Design the bladed rotor of a turbomolecular pump, which turns at 60,000 rpm, counter-clockwise seen from above, in vacuum at up to 90 °C; 400 a year. Heights count from the shaft's collar. The shaft's seat is 12.05 mm across, with an M8 nut at 36 mm. Magnet rings of 27 mm, 15 mm high, start at 51 mm with a 3 mm ring above them. Six stators stand at 15 to 60 mm, every 9 mm, each up to 3.1 mm high, inside a 113 mm bore; the lower three have 78 mm holes and the upper three 48 mm. Below, two grooved drag stators need a smooth skirt between them: one has a 94.8 mm bore from -31 to 0 mm, the other is 87.5 mm outside from -35 to -4 mm. A fixed support crosses at 77 mm; from it a post with magnets 19 mm across hangs inside the rotor's magnets, down to 45 mm.

At this speed the rotor's own mass is the load. The skirt, 94 mm outside with a 3 mm wall, sees 2,810 × 286² = 230 MPa; the longest blades pull with 143 MPa at their roots. That calls for 7075-T6, turned from solid, with blades cut on a five-axis mill so that no blade hangs on a joint.

Seven rows of 36 blades, 0.7 mm thick, run between the stators. The upper three stand at 40° on a 46 mm hub to take in much gas, and the lower four at 22° on a 76 mm hub to compress it. Tips at 55.8 mm radius leave 0.7 mm to the bore.

The skirt grows by about 0.15 mm in radius at speed. So its outer gap starts at 0.4 mm, while the inner one, which opens, starts at 0.25 mm. Shaft and magnets are shrunk in. The M8 nut alone has no sure seat: its face may be only 11.6 mm across, and the bore under it is 12 mm. So a steel washer of 8.4 × 16 × 1.6 mm goes under it, and bears on the well's floor round the bore. The 22 mm well has room for that, and the 4 mm nut then ends at 41.6 mm, still on the shaft's thread, which ends at 42 mm, and 3.4 mm below the post. Eight M3 holes in the top face and eight under the web inside the skirt take balancing screws.

The model, in build123d:

```python
"""Turbo rotor. Here z counts from the pump's foot: the shaft's collar lies at z = 103."""

import math
from build123d import *

def polar(radius, degrees):
    return radius * math.cos(math.radians(degrees)), radius * math.sin(math.radians(degrees))


def circle_of(radius, count, start=0):
    return [polar(radius, start + 360 * k / count) for k in range(count)]


PITCH = {3: 0.5, 4: 0.7, 5: 0.8, 6: 1, 8: 1.25}
TIP_R = 55.8
STAGE_PITCH = 9
STAGES = 7
FIRST_STATOR = 118
ROW_T = 4.5
BLADE_T = 0.7
FINE_STAGES, FINE, COARSE = 4, (38, 36, 22), (23, 36, 40)  # hub radius, blades, blade angle
STATOR_H = 3
DRAG_R = 47
DRAG_Z = (72, 103)
DRUM_WALL = 3
ROTOR_SEAT_D = 12
ROTOR_SEAT_Z = (103, 139)  # the nut's washer, 8.4 x 16 x 1.6, lies on the upper end
MAGNET_Z = 154
OUTER_MAGNET = (20, 27)
ROTOR_TOP = 172
MAGNET_TIGHT = 0.09
MAGNET_SEAT_R = (OUTER_MAGNET[1] - MAGNET_TIGHT) / 2
BALANCE_PLANES = [(ROTOR_TOP, -1, circle_of(18, 8)), (ROTOR_SEAT_Z[0], 1, circle_of(28, 8))]  # face, way and places of the holes for balancing screws
ALONG_X = Plane.YZ
CUT = Mode.SUBTRACT
MIDDLE = [(0, 0)]


def turned(outline, on=Plane.XY, mode=Mode.ADD):
    """An outline of (radius, height), revolved about the plane's normal; a third size rounds that corner."""
    with BuildSketch(Plane(on.origin, on.x_dir, -on.y_dir)) as half:
        Polygon(*(corner[:2] for corner in outline), align=None)
        for r, z, radius in (corner for corner in outline if len(corner) == 3):
            fillet(half.vertices().sort_by_distance((r, z, 0))[0], radius)
    revolve(half.sketch, Axis(on.origin, on.z_dir), mode=mode)


def rod(d, z0, z1, spots=MIDDLE, on=Plane.XY, mode=Mode.ADD):
    with BuildSketch(on.offset(z0)) as circles:
        with Locations(*spots):
            Circle(d / 2)
    extrude(circles.sketch, z1 - z0, dir=on.z_dir, mode=mode)


def bore(d, z0, z1, spots=MIDDLE, on=Plane.XY):
    rod(d, z0, z1, spots, on, CUT)


def tapped(m, mouth, end, spots=MIDDLE, on=Plane.XY):
    """Blind threads, drilled three pitches deeper than they are tapped."""
    bore(m, mouth, end, spots, on)
    bore(round(m - PITCH[m] + 0.01, 1), end, end + math.copysign(3 * PITCH[m], end - mouth), spots, on)


ROW_Z = [FIRST_STATOR + (STATOR_H - STAGE_PITCH) / 2 + k * STAGE_PITCH for k in range(STAGES)]


def blade(root_r, tip_r, height, angle):
    """A flat blade along +x, centred on z = 0; with a positive angle its upper edge leads."""
    cos, sin = polar(1, abs(angle))
    with BuildPart() as vane:
        with BuildSketch(ALONG_X.offset(root_r - 1.5)):
            Rectangle((height - 0.1 - BLADE_T * cos) / sin, BLADE_T, rotation=angle)
        extrude(amount=tip_r - root_r + 2.5)
        rod(2 * tip_r, -height, height, mode=Mode.INTERSECT)
    return vane.part


web, shoulder = ROW_Z[0] + ROW_T / 2 - STAGE_PITCH, ROW_Z[FINE_STAGES - 1] + ROW_T / 2
blades = []
for k, z in enumerate(ROW_Z):
    hub_r, count, angle = FINE if k < FINE_STAGES else COARSE
    one = blade(hub_r, TIP_R, ROW_T, angle)
    blades += [Pos(0, 0, z) * Rot(0, 0, 360 * (n + 0.5) / count) * one for n in range(count)]
with BuildPart() as rotor:
    turned([(ROTOR_SEAT_D / 2, ROTOR_SEAT_Z[0] + 0.5), (ROTOR_SEAT_D / 2 + 0.5, ROTOR_SEAT_Z[0]), (DRAG_R - DRUM_WALL - 2, ROTOR_SEAT_Z[0]), (DRAG_R - DRUM_WALL, ROTOR_SEAT_Z[0] - 2), (DRAG_R - DRUM_WALL, DRAG_Z[0]),
            (DRAG_R, DRAG_Z[0]), (DRAG_R, web), (FINE[0], web), (FINE[0], shoulder), (COARSE[0], shoulder), (COARSE[0], ROTOR_TOP), (MAGNET_SEAT_R, ROTOR_TOP), (MAGNET_SEAT_R, MAGNET_Z),
            (OUTER_MAGNET[0] / 2 + 1, MAGNET_Z), (OUTER_MAGNET[0] / 2 + 1, ROTOR_SEAT_Z[1]), (ROTOR_SEAT_D / 2, ROTOR_SEAT_Z[1])])
    for z, way, spots in BALANCE_PLANES:
        tapped(3, z, z + 5 * way, spots)
    add(blades)

result = rotor.part
```
